An operator frees the tilt latch of a hanging glass lifter by pulling a lever on the end of the latch shaft. Design the lever; the handgrip is a separate piece.

Requirements, from the shaft's axis:
- The shaft end is M12 with two flats 9 mm apart, which lie level when the latch is shut. A dome nut holds the lever.
- The latch opens by 13 degrees, pulled away from the glass.
- Turning the shaft takes up to 4.6 N·m. The hand should need no more than 50 N.
- Someone may pull with 500 N while the latch is jammed under load.
- The grip is 18 mm round, with a peg 9.7 mm in diameter and 4 mm long, to be fixed for good.
- Two plates stand 35 mm to each side of the axis, toward and away from the glass, from 37 mm above it upward. The lever moves between them.
- Rain and gloved hands; 200 a year.

At 115 mm from shaft to grip, 4.6 N·m takes 40 N, which leaves some margin under the 50 N allowed.

The lever is laser-cut from 6 mm S355, 20 mm wide, with a 26 mm round hub. A 500 N pull on a jammed latch bends it most where it leaves the hub: 500 N × 107 mm / 400 mm³ = 134 MPa, well below yield.

It has to swing between the two plates. With the latch shut it leans 11 degrees toward the glass, so its rounded end reaches 22 + 10 = 32 mm to that side, inside the 35 mm. After the 13 degree pull it stands 2 degrees past upright. Those angles are for a lever centred on the flats. Until the nut is tight, the 0.3 mm of play in the eye lets it turn 2.2 degrees either way, and clamped toward the glass its end would reach 26 + 10 = 36 mm and strike the plate. So hold the lever away from the glass, hard against the flats, while tightening the nut. It then reaches 28 mm toward the glass when shut and 18 mm the other way when open, and a pull bears on the flats at once.

The eye is a 12.4 mm hole with flats 9.3 mm apart, so the shaft's flats carry the torque of a normal pull. At 500 N the tightened nut's grip has to help them. The grip's peg enters a 10 mm hole. It is 2 mm shorter than the plate is thick, which leaves a pocket for a plug weld from behind.

The part in build123d (millimetres):

```python
"""Latch lever."""

import math
from build123d import *

PIVOT_D = 20
LATCH_D = PIVOT_D
LATCH_THREAD = 12
LATCH_FLATS = 9
LEVER_T = 6
LEVER_L = 115
LEVER_LEAN = 11
LEVER_HUB = 26
LEVER_W = 20
GRIP_PEG = 10


def polar(radius, angle):
    return radius * math.cos(math.radians(angle)), radius * math.sin(math.radians(angle))


def shaft_eye():
    """The hole that fits the latch shaft's flats."""
    with BuildSketch() as eye:
        Circle(LATCH_THREAD / 2 + 0.2)
        Rectangle(LATCH_D, LATCH_FLATS + 0.3, mode=Mode.INTERSECT)
    return eye.sketch


with BuildPart() as lever:
    with BuildSketch():
        Circle(LEVER_HUB / 2)
        SlotCenterPoint(polar(LEVER_L / 2, 90 + LEVER_LEAN), polar(LEVER_L, 90 + LEVER_LEAN), LEVER_W)
        with Locations(polar(LEVER_L, 90 + LEVER_LEAN)):
            Circle(GRIP_PEG / 2, mode=Mode.SUBTRACT)
        add(shaft_eye(), mode=Mode.SUBTRACT)
    extrude(amount=LEVER_T)

result = lever.part
```
